A flat mop follows the squeegee of our cleaning robot and wipes up the last film of water. It needs a pad, one on each of 200 machines a year.

The pad goes under a plastic plate 402 mm wide, 67 mm deep and 12 mm thick, whose underside is 10 mm above the floor. Measure from the plate's rear edge and from the floor. The plate hangs on feet that begin 25 mm ahead of the edge and 30 mm up. A steel bracket passes over it at 52 mm, and the plate must be able to rise 3 mm as the blades bend.

Only the mop's own weight, about 5 N, presses it down. It is the rearmost thing on the robot, so it meets walls and skirting first when the robot reverses. The pad has to come off for washing, so hook-and-loop tape holds it to the plate's underside.

Soft, absorbent and thick enough to follow tile joints under 5 N: that points to felt with a microfibre pile. It is 10 mm thick, which fills the space under the plate. A strip is die-cut and curved over a form.

The pad is 374 mm wide, 14 mm short of the plate at each end. Under the plate it runs to 65 mm ahead of the rear edge.

Behind the plate it turns up in a half circle of 24 mm outer radius and comes back over the top. It thus stands 24 mm behind the hard edge, so felt touches a wall first, and the round slides over joints when the robot backs up.

The upper leg ends 20 mm ahead of the plate's rear edge, 5 mm short of the feet. Its top is 48 mm above the floor, which leaves 4 mm to the bracket for the 3 mm rise.

The model, in build123d:

```python
"""Mop pad. y points forward and z up from the floor; the plate's rear edge lies at y = -535."""

import math
from build123d import *

MOP_HALF, MOP_Y, MOP_HIGH, MOP_T = 187, (-535, -470), 48, 10


def across(axis, at):
    """The sketch plane across an axis. Its coordinates are (y, z) for x, (x, z) for y and (x, y) for z."""
    if isinstance(axis, Plane):
        return axis.offset(at)
    return {"x": Plane.YZ.offset(at), "y": Plane.XZ.offset(-at), "z": Plane.XY.offset(at)}[axis]


def outline(corners):
    """A face through corners (u, v) or (u, v, radius)."""
    edges, ends = [], []
    for before, corner, after in zip([corners[-1], *corners], corners, [*corners[1:], corners[0]]):
        at = Vector(*corner[:2])
        a, b = ((Vector(*p[:2]) - at).normalized() for p in (before, after))
        radius, half = corner[2] if len(corner) > 2 else 0, math.radians(a.get_angle(b)) / 2
        ends.append([at + way * radius / math.tan(half) for way in (a, b)])
        if radius:
            edges.append(Edge.make_three_point_arc(ends[-1][0], at + (a + b).normalized() * radius * (1 / math.sin(half) - 1), ends[-1][1]))
    edges += [Edge.make_line(p[1], q[0]) for p, q in zip(ends, [*ends[1:], ends[0]]) if (p[1] - q[0]).length > 1e-5]
    return Face(Wire.combine(edges)[0])


def prism(axis, corners, start, end, mode=Mode.ADD):
    """Extrudes an outline along an axis."""
    face = outline(corners) if isinstance(corners, list) else corners
    return extrude(across(axis, min(start, end)) * face, abs(end - start), dir=axis.z_dir if isinstance(axis, Plane) else [axis == k for k in "xyz"], mode=mode)


def shifted(path, by, closed=False):
    """A path moved to its left, with mitred corners."""
    points, out = [Vector(*p[:2]) for p in path], []
    for k, p in enumerate(points):
        legs = [(points[(i + 1) % len(points)] - points[i]).normalized() for i in (k - 1, k) if closed or 0 <= i < len(points) - 1]
        a, b = (Vector(-leg.Y, leg.X) for leg in (legs[0], legs[-1]))
        q = p + (a + b) * by / (1 + a.dot(b))
        radius = path[k][2] if len(path[k]) > 2 else 0
        out.append((q.X, q.Y, radius and radius - math.copysign(1, legs[0].cross(legs[-1]).Z) * by))
    return out


back, radius = MOP_Y[0] - MOP_HIGH / 2, MOP_HIGH / 2
with BuildPart() as pad:
    path = [(MOP_Y[0] + 20, MOP_HIGH), (back, MOP_HIGH, radius), (back, 0, radius), (MOP_Y[1], 0)]
    prism("x", path + shifted(path, MOP_T)[::-1], -MOP_HALF, MOP_HALF)

result = pad.part
```
